Couple two optical arrays on a circuit board to eight fibres running along it. Datum: board surface z 0, array centre line y 0, fibres leaving towards +y; mm.

- Arrays: four lasers and four photodiodes at 850 nm, centred at x +1 and -1, pitch 0.25, working faces at z 0.2, light square to the board.
- Two chips, 3 x 2.4 x 0.25, centred at x ±1.75, y -1.65. Bond wires reach z 0.33, x ±3.7 and y -3.3. All of this needs sealing from dust.
- Fibres: 0.125 glass, 0.25 coating. A separate clear cover will press them down and be glued on.
- Room: 11.2 wide and 4.3 high, cover included.

Only one powered alignment is possible, made with the lasers lit. Parts run at up to 85 °C. We build 100,000 a year.

One alignment for eight channels means that one piece must hold every optical face and every fibre seat. It is a precision moulding in clear PPSU, which stands the temperature.

Lenslets 0.24 mm across sit 0.3 mm above the arrays and make the light parallel. Above them, paraboloid faces turn it along the board and focus it at y 0.8, z 1.8. The beam's centre meets them at 45°; with an index of 1.64 total reflection starts at 37.6°, so no coating is needed.

At that focus the glass butts on a square wall. Each fibre lies in a 90° vee, 2.5 mm long, which sets its centre at z 1.8. A lower shelf, 2.25 mm long, takes the coating. The pocket that bares the reflecting faces has its own rear wall, which keeps the fibre glue out.

Underneath, an 8.6 x 5.1 mm hollow clears chips and wires. The rim round it, 1 mm wide at the front and sides, is glued to the board all round. The block is 10.6 x 10.5 x 2.3 mm.

CAD program (CadQuery, mm):

```python
"""Lens block. z = 0 is the board's surface; the array centre line, y 0 in the brief, lies here at y = 29.15 (ARRAY_Y)."""

from math import sqrt
import cadquery as cq

ROOM_DRAFT = 2
DIE_Y = 27.5
DIE = (3, 2.4, 0.25)
DIE_FRONT = DIE_Y - DIE[1] / 2
DIE_REAR = DIE_Y + DIE[1] / 2
ARRAY_X, ARRAY_GAP, ARRAY = 1, 0.15, (1, 0.6, 0.2)
ARRAY_Y = DIE_REAR + ARRAY_GAP + ARRAY[1] / 2
FIBRE_D = 0.125
COAT_D = 0.25
FIBRE_PITCH = 0.25
FIBRE_X = [side * (ARRAY_X + (k - 1.5) * FIBRE_PITCH) for side in (-1, 1) for k in range(4)]  # places 1 to 4 and 9 to 12 of a ribbon
INDEX, LENSLET_R, LENSLET_FOCUS, MIRROR_FOCUS = 1.64, 0.12, 0.3, 0.8  # refractive index at 850 nm
FIBRE_Y, BEAM_Z, VEE_L, SHELF_L = ARRAY_Y + MIRROR_FOCUS, 1.8, 2.5, 2.25
HOLLOW_Y, LENS_W, LENS_H, LENS_WALL = (DIE_FRONT - 1.1, DIE_REAR + 1.6), 10.6, 2.3, 1
LENS_Y = (HOLLOW_Y[0] - LENS_WALL, FIBRE_Y + VEE_L + SHELF_L)
MIRROR_Y, MIRROR_W, MIRROR_FLOOR = (ARRAY_Y - 0.8, ARRAY_Y + 0.25), 5, BEAM_Z - 0.25
LID_W = 5
LID_Z = BEAM_Z + FIBRE_D / 2
FIBRE_SLOT = 3.2
GLUE = 0.03


def plan(width, y0, y1, radius):
    """A rounded rectangle from y0 to y1."""
    outline = cq.Sketch().rect(width, y1 - y0).vertices().fillet(radius).reset()
    return cq.Workplane("XY", origin=(0, (y0 + y1) / 2, 0)).placeSketch(outline)


def lenslet():
    """A hyperboloid, vertex down, that makes the light of a point in its focus parallel."""
    bend = LENSLET_FOCUS * (INDEX - 1)
    curve = [(r, r * r / (bend + sqrt(bend ** 2 + (INDEX ** 2 - 1) * r * r))) for r in (LENSLET_R * k / 6 for k in range(7))]
    height = curve[-1][1]
    cap = cq.Workplane("XZ").spline(curve).lineTo(0, height).close().revolve(360, (0, 0, 0), (0, 1, 0))
    return cap, height


def mirror_dome():
    """A paraboloid round a fibre's end. By total reflection its flank turns a parallel beam along the board and into that focus."""
    top = BEAM_Z + MIRROR_FOCUS / 2
    foot = sqrt(2 * MIRROR_FOCUS * (top - MIRROR_FLOOR))
    return (
        cq.Workplane("YZ")
        .bezier([(0, top), (foot / 2, top), (foot, MIRROR_FLOOR)])
        .lineTo(0, MIRROR_FLOOR)
        .close()
        .revolve(360, (0, 0, 0), (0, 1, 0))
    )


(cap, cap_height), vertex, vee = lenslet(), ARRAY[2] + LENSLET_FOCUS, FIBRE_D / sqrt(2)
lens = plan(LENS_W, *LENS_Y, 1).extrude(LENS_H, taper=ROOM_DRAFT)

# A hollow shuts in the chips, the arrays and their wires
hollow = (
    plan(LENS_W - 2 * LENS_WALL, *HOLLOW_Y, 0.4)
    .extrude(vertex + cap_height, taper=5)
    .faces(">Z")
    .edges()
    .fillet(0.3)
)
lens = lens.cut(hollow)
for x in FIBRE_X:
    lens = lens.union(cap.translate((x, ARRAY_Y, vertex)))

# A pocket lays the mirrors' flanks bare; its rear wall keeps the fibres' glue off them
pocket = (
    cq.Workplane(cq.Plane((0, sum(MIRROR_Y) / 2, LENS_H), (1, 0, 0), (0, 0, -1)))
    .rect(MIRROR_W, MIRROR_Y[1] - MIRROR_Y[0])
    .extrude(LENS_H - MIRROR_FLOOR, taper=ROOM_DRAFT)
)
lens = lens.cut(pocket)
dome = mirror_dome()
for x in FIBRE_X:
    lens = lens.union(dome.translate((x, FIBRE_Y, 0)))

# Seat of the fibre cover, a shelf on which the fibres' coating is glued, and a vee for each stripped end, which butts on the square wall
for width, y, level in ((LID_W + 0.3, FIBRE_Y, LID_Z - GLUE), (FIBRE_SLOT, FIBRE_Y, BEAM_Z), (FIBRE_SLOT, FIBRE_Y + VEE_L, BEAM_Z - COAT_D / 2)):
    seat = cq.Workplane("XY", origin=(0, y, level)).box(width, LENS_Y[1] - y, LENS_H, centered=(True, False, False))
    lens = lens.cut(seat)
vees = cq.Workplane("XZ", origin=(0, FIBRE_Y + VEE_L, BEAM_Z))
for x in FIBRE_X:
    vees = vees.polyline([(x - vee, 0), (x, -vee), (x + vee, 0)]).close()
lens = lens.cut(vees.extrude(VEE_L))

result = lens
```
